Two of a toy quadcopter's four propellers turn clockwise, seen from above. This is that kind. Datum: the top of the driver that it sits on.

- Lift: about 0.32 N at 4,000 rpm in hover, up to 0.7 N at 5,700 rpm, on as little power as possible.
- Driver: hexagon, 3.5 mm across flats at the top, widening by 0.6° a side for 7.4 mm down to a collar.
- Fixing: one screw from above, 1.4 × 4 mm, head 2.66 mm across and 1.16 mm high. It must enter the driver by 3 mm and not stand proud.
- Room: the next rotor's axis is 145 mm away and carries the same size; keep 5 mm between them. The arm's housing, 13 mm in radius, lies 8.65 mm below the datum. Nothing may rise more than 12 mm above it.
- Blades hit walls, furniture and fingers.
- Yearly need: 200,000.

Low power calls for the largest disc that fits: 145 mm less 5 mm gives 140 mm. Two broad blades carry the lift at a modest speed. Each is about 21 mm wide in plan a third of the way out and narrows toward a rounded tip.

The pitch is 20° from about 24 to 36 mm out and falls to 15° near the tip, where the blade moves faster. A slight arch gives lift and stiffens the thin section.

PP bends in a knock and springs back, and it is light. Blades are about 0.9 mm thick over most of their length, 1.8 mm at the hub and about 0.6 mm at the edges, so that the mould still fills. At 5,700 rpm the tips move at 42 m/s, and square edges could cut a finger. So the edges are rounded by 0.25 mm, above and below, all round the blades. A knock will still hurt.

The 6 mm hub has a hexagonal socket with 0.03 mm of play a side and the driver's own taper. Its roof, 0.95 mm thick, is clamped between screw head and driver. The head sits in a recess 1.4 mm deep, below the hub's top.

CAD program (build123d, mm):

```python
"""Propeller CW. The top of its hub lies on z = 0, and the driver's top at z = -2.35."""

import math
from build123d import *

UP, DOWN = 1, -1  # the blade's upper and lower faces
RIB_DRAFT = 0.6
CLEAR_D = 1.6
WELL_D = 3.0
CLOCKWISE = 1
POD_TOP = 15.5  # of the arm's housing; this, ADAPTER_Z, PROP_TOP and PROP_SCREW_Z count from the housing's seam
END_PLAY = 0.25  # between the arm's housing and the driver's collar
ADAPTER_Z = POD_TOP + END_PLAY
ADAPTER_L = 8.4
ADAPTER_AF = 3.5
PROP_R = 70  # as large as clears its neighbours by 5 mm; blades of 75 would strike each other
PROP_TOP, HUB_D, HUB_L = 26.5, 6, 9.3
BLADE_OUTLINE = ((65, 4.2, 7), (PROP_R + 0.5, -6.3, 1.6), (23.5, -16.2, 14), (6, -6.7, 8))  # x, y, corner radius
BLADE_STEP = 12
BLADE_ROWS = (  # leading edge, trailing edge, pitch angle, thickness
    (8.5, -8.5, 0, 1.8),
    (8.0, -13.0, 15, 1.25),
    (7.6, -17.0, 20, 1.0),
    (7.2, -15.6, 20, 0.95),
    (6.6, -13.0, 18.5, 0.9),
    (6.0, -10.4, 17, 0.9),
    (5.4, -8.0, 15, 0.9),
)
CAMBER, BLADE_EDGE = 0.055, 0.5
EDGE_R = 0.25  # above and below, all round the blades: square edges could cut a finger
PROP_SCREW_Z = PROP_TOP - 1.4


def tan(degrees):
    return math.tan(math.radians(degrees))


def post(x, y, root, tip, d, draft=RIB_DRAFT):
    """A round boss or cored hole along z, d across at its tip and wider toward its root."""
    length = abs(tip - root)
    plane = Plane((x, y, root), x_dir=(0.6, 0.8, 0), z_dir=(0, 0, tip - root))
    if not draft:
        return Solid.make_cylinder(d / 2, length, plane)
    return Solid.make_cone(d / 2 + length * tan(draft), d / 2, length, plane)


def hexagon(root, tip, across_flats):
    """A drafted hexagon along z, of that size at its tip."""
    with BuildPart() as block:
        with BuildSketch(Plane.XY.offset(root)):
            RegularPolygon(across_flats / 2 + (tip - root) * tan(RIB_DRAFT), 6, major_radius=False)
        extrude(amount=tip - root, taper=RIB_DRAFT)
    return block.part


def camber_line(k, hand):
    """Three points (y, z) on the middle of the blade at row k, counted to either side of the hub, and its thickness."""
    lead, trail, pitch, thick = BLADE_ROWS[abs(k)]
    crown = CAMBER * (lead - trail)
    nose = -BLADE_ROWS[0][3] / 2 - CAMBER * (BLADE_ROWS[0][0] - BLADE_ROWS[0][1]) + (0.8 if k else 0)
    drop = (lead - trail) * tan(pitch)
    way = -hand * (1 if k >= 0 else -1)
    points = [(way * lead, nose), (way * (lead + trail) / 2, nose - drop / 2 + crown), (way * trail, nose - drop)]
    return sorted(points), thick


BLADE_STATIONS = range(1 - len(BLADE_ROWS), len(BLADE_ROWS))


def blade_section(k, hand):
    points, thick = camber_line(k, hand)
    top, bottom = ([(y, z + way * t / 2) for (y, z), t in zip(points, (BLADE_EDGE, thick, BLADE_EDGE))] for way in (UP, DOWN))
    with BuildSketch(Plane.YZ.offset(k * BLADE_STEP)) as section:
        with BuildLine():
            ThreePointArc(*top)
            Line(top[2], bottom[2])
            ThreePointArc(*reversed(bottom))
            Line(bottom[0], top[0])
        make_face()
    return section.sketch.face()


hand = CLOCKWISE

corners = [(way * x, -hand * way * y, r) for way in (1, -1) for x, y, r in BLADE_OUTLINE]
sections = [blade_section(k, hand) for k in BLADE_STATIONS]
seat = ADAPTER_Z + ADAPTER_L - PROP_TOP
with BuildPart() as prop:
    loft(sections)
    with BuildSketch(Plane.XY.offset(-20)) as plan:
        with BuildLine():
            Polyline(*[(x, y) for x, y, _ in corners], close=True)
        make_face()
        for x, y, r in corners:
            fillet(plan.vertices().sort_by_distance((x, y, 0))[0], r)
    extrude(amount=25, dir=(0, 0, 1), mode=Mode.INTERSECT)
    fillet([edge for face in prop.faces().sort_by(SortBy.AREA)[-2:] for edge in face.edges()], EDGE_R)  # round the upper and lower faces
    add(post(0, 0, -1.1, -HUB_L, HUB_D))
    add(hexagon(-HUB_L - 1, seat, ADAPTER_AF + 0.06), mode=Mode.SUBTRACT)
    add([post(0, 0, 1, PROP_SCREW_Z - PROP_TOP, WELL_D - 0.1), post(0, 0, 0, -HUB_L, CLEAR_D, 0)], mode=Mode.SUBTRACT)

result = prop.part
```
